Every air pad in the measuring machine is pushed toward its guide by a stud with a hardened ball, 10 mm across. I need the seat between that ball and the aluminium pad.

The seat goes into a round pocket in the pad's back, 16 mm across and 8 mm deep, and may not stand out of it. Taking the pad's back as datum, the ball's centre lies 1.07 mm above it, on the pocket's axis. The stud's neck is 7 mm across.

The pad must tilt freely on the ball to follow its guide, yet not shift sideways. The largest pad can put 1,560 N on its seat. The air film is only 0.008 mm thick, so a dent or play here would show in the measurement. The joint runs dry in a clean room at about 20 °C. With 28 pads in each machine we need 4,200 seats a year.

A cone centres a ball without play and still lets it turn, so the seat has a 90° cone, 12 mm across at its mouth. The 10 mm ball touches it on a circle of 7.07 mm, about midway down the flank.

That circle carries 1,560 / (sin 45° x π x 7.07) = 99 N per mm. For steel on steel I estimate a contact pressure of √(99 x 115,000 / (π x 5)) = 850 N/mm². Aluminium would dent under such a line, so the pad can't form the cone itself. Bearing steel, hardened right through, bears it.

The blank is drilled, coned and parted off from 15.875 bar, which enters the 16 mm pocket with room for adhesive and needs no turning outside. It is 8 mm high and ends flush with the pad. After hardening, the cone is ground. The 3 mm hole through the middle lets the grinding wheel run out, well inside the circle of contact.

The part in build123d (millimetres):

```python
"""Pad seat. z = 0 lies on the guide, and the pad's back at z = 22. stock: what is left in the cone for grinding."""

import math
from build123d import *

CUT = Mode.SUBTRACT
HERE = [Location()]
PAD_THICK = 22
PAD_SEAT = 6
JET = 3
SEAT_INSERT = (15.875, 8)  # the hardened cone in which a stud's ball turns: across, high


def outline(corners):
    """A face from corners (u, v) or (u, v, radius)."""
    points, runs = [Vector(c[0], c[1]) for c in corners], []
    for k, corner in enumerate(corners):
        p, radius = points[k], corner[2] if len(corner) > 2 else 0
        back, on = (points[k - 1] - p).normalized(), (points[(k + 1) % len(points)] - p).normalized()
        half = math.radians(back.get_angle(on)) / 2
        reach = radius / math.tan(half)
        runs.append([p + back * reach, p + (back + on).normalized() * (radius / math.sin(half) - radius), p + on * reach] if radius else [p])
    edges = []
    for run, following in zip(runs, runs[1:] + runs[:1]):
        if len(run) == 3:
            edges.append(Edge.make_three_point_arc(*run))
        if (following[0] - run[-1]).length > 1e-6:
            edges.append(Edge.make_line(run[-1], following[0]))
    return Face(Wire(edges))


def rod(spots, d, span, mode=Mode.ADD):
    """A cylinder along the z axis of each place."""
    with Locations(*[p * Pos(0, 0, sum(span) / 2) for p in spots]):
        Cylinder(d / 2, abs(span[1] - span[0]), mode=mode)


def bore(spots, d, span):
    rod(spots, d, span, CUT)


def turned(corners, mode=Mode.ADD):
    """An outline in (radius, z), revolved."""
    revolve(Plane.XZ * outline(corners), Axis.Z, mode=mode)


stock = 0

r, low, cone = SEAT_INSERT[0] / 2, PAD_THICK - SEAT_INSERT[1], PAD_SEAT - stock * math.sqrt(2)
with BuildPart() as piece:
    turned([(0, low), (r, low), (r, PAD_THICK), (cone, PAD_THICK), (0, PAD_THICK - cone)])
    bore(HERE, JET, (low, PAD_THICK))  # run-out for the wheel

result = piece.part
```
